Fitters lay and test two motor belts through a window on top of the robot's arm. Its cover needs a seal: the belts run dry, and the hall has dust and oil mist.

Measured from the window's centre, the opening is 24 by 132 mm, with corner radii of 9.5. It lies in a pad that is milled flat, at least 44 by 164. A motor plate stands up 22 mm behind the centre, so nothing may reach past it. The cover is flat 3 mm aluminium, held by eight M4 screws at 16.5 in front of and behind the centre, and at 24 and 72 to each side. Quantity: 1,500 a year, plus spares for dealers.

Both faces are flat and the screws are no more than 48 mm apart, so the seal has little unevenness to fill. A thin sheet is enough: 0.5 mm of NBR, which stands oil mist, cut from sheet in one stroke. Thick soft rubber would let the cover bow between its screws.

The outline is 43 by 160 mm. That keeps it half a millimetre off the motor plate and inside the pad all round. The opening equals the window, so no rubber hangs over the belts. This leaves 9.5 mm of land along the sides and 14 at the ends.

The eight holes are 4.5 mm. Beside the window, 2.25 mm of rubber remains between hole and opening, so a larger hole would risk a leak.

The part in FreeCAD (millimetres):

```python
"""Belt gasket. The window's centre is at x = -108, y = 0; x points forward, away from the motor plate, and the underside lies on z = 0."""

import FreeCAD as App
import Part
from FreeCAD import Vector

CLEARANCE = {3: 3.4, 4: 4.5, 5: 5.5, 6: 6.6, 8: 9, 10: 11, 20: 22}


def grid(us, vs):
    return [(u, v) for u in us for v in vs]


def oblong(u0, u1, v0, v1, radius, height):
    """A plate on z = 0 with rounded upright edges."""
    plate = Part.makeBox(u1 - u0, v1 - v0, height, Vector(u0, v0, 0))
    upright = [e for e in plate.Edges if e.BoundBox.ZLength > height / 2]
    return plate.makeFillet(radius, upright)


BELT_WINDOW = (-120, -96, -66, 66, 9.5)  # the motor belts are laid and tested through it
BELT_COVER = (-129.5, -86.5, -80, 80, 4)
GASKET = 0.5
BELT_COVER_THREADS = grid((-124.5, -91.5), (-72, -24, 24, 72))  # M4

gasket = oblong(*BELT_COVER, GASKET)
window = oblong(*BELT_WINDOW, GASKET)
holes = [Part.makeCylinder(CLEARANCE[4] / 2, GASKET + 2, Vector(x, y, -1)) for x, y in BELT_COVER_THREADS]
gasket = gasket.cut([window] + holes)

result = gasket
Part.show(result)
```
